This skin closes each end of a driverless yard vehicle: 40 a year, in rain. Heights are from the ground, widths from the centre line, depths from the front plane, in mm.

Body and bumper sweep back 20° beyond 470; side walls lie at 700 and end at depth 109. The cowl's edge above is at 742 within 302, rising to 812 at 367. M6 threads wait at width 95, depth 27, in a bracket's top (738) and underside (357), 180 half-wide, and at depth 98, height 755, in each side.

Centre: camera 35 × 43 at 600, M4 screws ±30; lamp 8 at 662. Each wing, 80 from its bend: lamp at 595, M5 screws ±115, lead 85 up; stop button 22 at 770; radar 103 × 65 at 412, M4 screws ±41. Right wing: M8 screws 159 out at 470 and 590; a scanner stands through the corner from 181 out, heights 405–655.

The skin is one piece of 3 mm DC01, cut by laser and folded, so 40 a year need no press tool. Every bend has a 3 mm inside radius.

Two bends of 20° make the wings, and a further 70° at each end turns a return along the side wall. Flanges at top and bottom of the middle hook over the bracket. The skin's own screws therefore enter from above, below or the side. The bracket is 381 mm high, and flanges just as far apart would leave nothing for paint and errors of folding. Each therefore stands 0.5 mm further out, which makes 382 mm inside. The upper one reaches 741.5 mm, still below the cowl's edge at 742 mm.

Beside these flanges, the upper edge follows the cowl's step with a 7 mm joint, which hides small errors of folding, and the lower edge lies at 360 mm.

Lamps, camera and radars are screwed into self-clinching nuts, because 3 mm holds too little thread. On the right the corner is cut away from 400 to 670 mm for the scanner, and the return there starts above the cut-out. The scanner's shelf has its underside at 405 mm, and would touch the edge of a cut-out that started there. This one leaves 5 mm.

The part in FreeCAD (millimetres):

```python
"""Fascia. x is the width, to the right as seen from within the vehicle, y the height above the ground and z the depth behind the front plane."""

import FreeCAD as App
import Part
from FreeCAD import Vector
from math import atan2, cos, degrees, hypot, radians, sin, tan

BODY_Y = 700
NOSE_Y = 180
BRACKET_PLAY = 0.5  # at each flange, for paint and errors of folding
NOSE_X, KINK_Y, WING_ANGLE, SKIN_T = 1952, 470, 20, 3
FASCIA_Z = 360
SEAM_LOW = 735
SEAM_HIGH = 805
SEAM_YS = (305, 370)
SIDE_END = 1843
WING_L = (BODY_Y - KINK_Y) / cos(radians(WING_ANGLE))
CORNER_X = NOSE_X - WING_L * sin(radians(WING_ANGLE))
LAMP_S, LAMP_Z, LAMP_SIZE, STOP_Z, RADAR_Z, CAMERA_Z, STATUS_Z = 80, 595, (76, 250), 770, 412, 600, 662
RADAR_SIZE, CAMERA_SIZE = (104, 66), (36, 44)
NOTCH_S = 181
GUARD_ZS = (405, 535, 640)
NOTCH_Z = GUARD_ZS[0] - 5  # clear of the scanner's shelf
GUARD_SCREWS = [(NOTCH_S - 22, z) for z in (470, 590)]
FASCIA_SCREWS, CORNER_SCREW = (1925, 95), (1854, 755)
X = Vector(1, 0, 0)
Z = Vector(0, 0, 1)
SIDES = (1, -1)
CLINCH = {4: (5.4, 7.9, 2), 5: (6.4, 8.7, 2)}  # self-clinching nuts: hole, body and height


def outline(corners, height):
    """A plate with its corners at (u, v)."""
    points = [Vector(u, v, 0) for u, v in corners]
    return Part.Face(Part.makePolygon(points + points[:1])).extrude(Z * height)


def oblong(length, width, height, radius=0, spot=(0, 0)):
    """A block centred on the spot, with its upright edges rounded."""
    block = Part.makeBox(length, width, height, Vector(spot[0] - length / 2, spot[1] - width / 2, 0))
    if radius:
        upright = [e for e in block.Edges if abs(e.CenterOfMass.z - height / 2) < 1e-6]
        block = block.makeFillet(radius, upright)
    return block


def holes(d, spots, depth):
    return [Part.makeCylinder(d / 2, depth, Vector(u, v, 0)) for u, v in spots]


def setback(angle, t):
    """From the outside corner of a fold to where its radius begins; the inside radius is one thickness."""
    return 2 * t * tan(radians(abs(angle)) / 2)


def fold(plane, a, b, angle, t):
    """A bend along the edge a to b, with the metal on its left. Gives the bend and the next wall's placement: x along the edge, y away from it."""
    du, dv = a[0] - b[0], a[1] - b[1]
    length = hypot(du, dv)
    middle = Vector((a[0] + b[0]) / 2, (a[1] + b[1]) / 2, 0)
    edge = plane * App.Placement(middle, App.Rotation(Z, degrees(atan2(dv, du))))
    corners = [Vector(-length / 2, 0, 0), Vector(length / 2, 0, 0), Vector(length / 2, 0, t), Vector(-length / 2, 0, t)]
    section = Part.Face(Part.makePolygon(corners + corners[:1]))
    axis = Vector(0, 0, 2 * t)
    bend = section.revolve(axis, X, angle).transformed(edge.toMatrix())
    return bend, edge * App.Placement(Vector(0, 0, 0), App.Rotation(X, angle), axis)


def flange(plane, a, b, length, t, openings, angle=90):
    """A square flange, length past its bend, less its openings. Gives its solids and its placement."""
    bend, wall = fold(plane, a, b, angle, t)
    sheet = oblong(hypot(a[0] - b[0], a[1] - b[1]), length, t, 0, (0, length / 2)).cut(openings)
    return [bend, sheet.transformed(wall.toMatrix())], wall


def ears(size, v=0):
    return [(0, v + s * (size[1] / 2 + 8)) for s in SIDES]


t, kink, corner = SKIN_T, setback(WING_ANGLE, SKIN_T), setback(90 - WING_ANGLE, SKIN_T)
half, reach, tab, high = KINK_Y - kink, WING_L - kink - corner, NOSE_Y, SEAM_HIGH - FASCIA_Z
top = [(half, SEAM_HIGH), (SEAM_YS[1], SEAM_HIGH), (SEAM_YS[0], SEAM_LOW)]
foot, head = FASCIA_Z - BRACKET_PLAY, SEAM_LOW + BRACKET_PLAY  # where the flanges' bends begin
front = App.Placement()

part = outline([(-half, FASCIA_Z), (half, FASCIA_Z), *top, *((-y, z) for y, z in top[::-1])], t)
part = part.fuse(outline([(-tab, foot), (tab, foot), (tab, head), (-tab, head)], t))
openings = [oblong(*CAMERA_SIZE, t, 3, (0, CAMERA_Z))]
openings += holes(CLINCH[4][0], ears(CAMERA_SIZE, CAMERA_Z), t)
openings += holes(8.2, [(0, STATUS_Z)], t)
part = part.cut(openings)

walls = []
for a, b in (((-tab, foot), (tab, foot)), ((tab, head), (-tab, head))):
    openings = holes(6.6, [(s * FASCIA_SCREWS[1], NOSE_X - FASCIA_SCREWS[0] - 2 * t) for s in SIDES], t)
    solids, wall = flange(front, a, b, 40, t, openings)
    walls += solids

for side in SIDES:
    at = lambda along, z: (side * (FASCIA_Z + high / 2 - z), along - kink)
    openings = holes(CLINCH[5][0], [at(LAMP_S, LAMP_Z + s * (LAMP_SIZE[1] / 2 - 10)) for s in SIDES], t)
    openings += holes(14, [at(LAMP_S, LAMP_Z + 85)], t)
    openings += holes(22.3, [at(LAMP_S, STOP_Z)], t)
    openings.append(oblong(*RADAR_SIZE[::-1], t, 4, at(LAMP_S, RADAR_Z)))
    openings += holes(CLINCH[4][0], [at(LAMP_S, z) for _, z in ears(RADAR_SIZE, RADAR_Z)], t)
    low = FASCIA_Z
    if side > 0:  # the scanner's corner
        low = GUARD_ZS[-1] + 30
        openings += holes(9, [at(*spot) for spot in GUARD_SCREWS], t)
        openings.append(oblong(low - NOTCH_Z, 100, t, 0, at(NOTCH_S + 50, (low + NOTCH_Z) / 2)))
    a, b = [(side * half, z) for z in (FASCIA_Z, SEAM_HIGH)[::side]]
    solids, wall = flange(front, a, b, reach, t, openings, WING_ANGLE)
    walls += solids

    a, b = [at(WING_L - corner, z) for z in (low, SEAM_HIGH)[::side]]
    openings = holes(6.6, [(side * ((low + SEAM_HIGH) / 2 - CORNER_SCREW[1]), CORNER_X - corner - CORNER_SCREW[0])], t)
    solids, wall = flange(wall, a, b, CORNER_X - SIDE_END - 2 - corner, t, openings, 90 - WING_ANGLE)
    walls += solids

result = part.multiFuse(walls).removeSplitter()
Part.show(result)
```
